A die spring, 16.8 mm inside and 30.7 mm outside, must pull a punch out of the sheet through this collar at the punch's upper end. Taking the punch's end face as zero, a flat press plate strikes there and the spring bears 8 mm below; the 11.08 mm shank carries a snap ring of 1 mm wire, half sunk in a groove, 12.08 mm across and centred 4.5 mm down. The spring pushes with up to 4.3 kN and shortens to 48 mm, and its lower end sits on a spigot that reaches 5 mm up inside it; neighbouring units stand at 35 mm pitch, and 1,000 collars a year are required.

The press plate should strike the punch directly, so the collar is open at the top and lies flush with the punch's end. The ring then carries only the pull of the spring.

The ring sits in a counterbore 12.13 mm wide and 5 mm deep, only 0.05 mm larger than the ring, so the ring cannot spread out of its groove. The counterbore's corner has the ring's own 0.5 mm radius, which gives it a seat instead of an edge.

The flange is 25.4 mm across and 8 mm high. Below it, a 15.9 mm spigot 14 mm long centres the spring. With the spring at 48 mm, 29 mm still separates the two spigots.

It is turned from 42CrMo4 in line with its 11.2 mm bore, and hardened because the plate strikes it at every stroke.

The model, in FreeCAD:

```python
"""Punch head. z = 0 is the flange's underside, where the spring bears; the punch's end face lies at z = 8."""

import FreeCAD as App
import Part
from FreeCAD import Vector

BREAK = 0.5
GUIDE_BORE = 11.11  # for a 7/16 in punch shank
SHANK_D = GUIDE_BORE - 0.03
HEAD_D, HEAD_HEIGHT, HEAD_SPIGOT, HEAD_BORE = 25.4, 8, 14, 11.2
HEAD_RING_WIRE, HEAD_RING_DEPTH = 1, 4.5  # the punch's end lies flush in the head: the ram's hard plate drives both, and the ring only strips
RECESS_D, RECESS = SHANK_D + HEAD_RING_WIRE + 0.05, HEAD_RING_DEPTH + HEAD_RING_WIRE / 2  # hoops the ring in a seat of its own radius
SPIGOT_D = 15.9

head = Part.makeCylinder(HEAD_D / 2, HEAD_HEIGHT)
spigot = Part.makeCylinder(SPIGOT_D / 2, HEAD_SPIGOT, Vector(0, 0, -HEAD_SPIGOT))
head = head.fuse(spigot).removeSplitter()
rims = [e for e in head.Edges
        if e.CenterOfMass.z < -HEAD_SPIGOT + 0.01 or e.CenterOfMass.z > HEAD_HEIGHT - 0.01]
head = head.makeChamfer(2 * BREAK, rims)

recess = Part.makeCylinder(RECESS_D / 2, RECESS, Vector(0, 0, HEAD_HEIGHT - RECESS))
floor_edges = [e for e in recess.Edges if e.CenterOfMass.z < HEAD_HEIGHT - RECESS + 0.01]
recess = recess.makeFillet(HEAD_RING_WIRE / 2, floor_edges)
bore = Part.makeCylinder(HEAD_BORE / 2, HEAD_SPIGOT + HEAD_HEIGHT + 2, Vector(0, 0, -HEAD_SPIGOT - 1))
head = head.cut(recess).cut(bore)

result = head
Part.show(result)
```
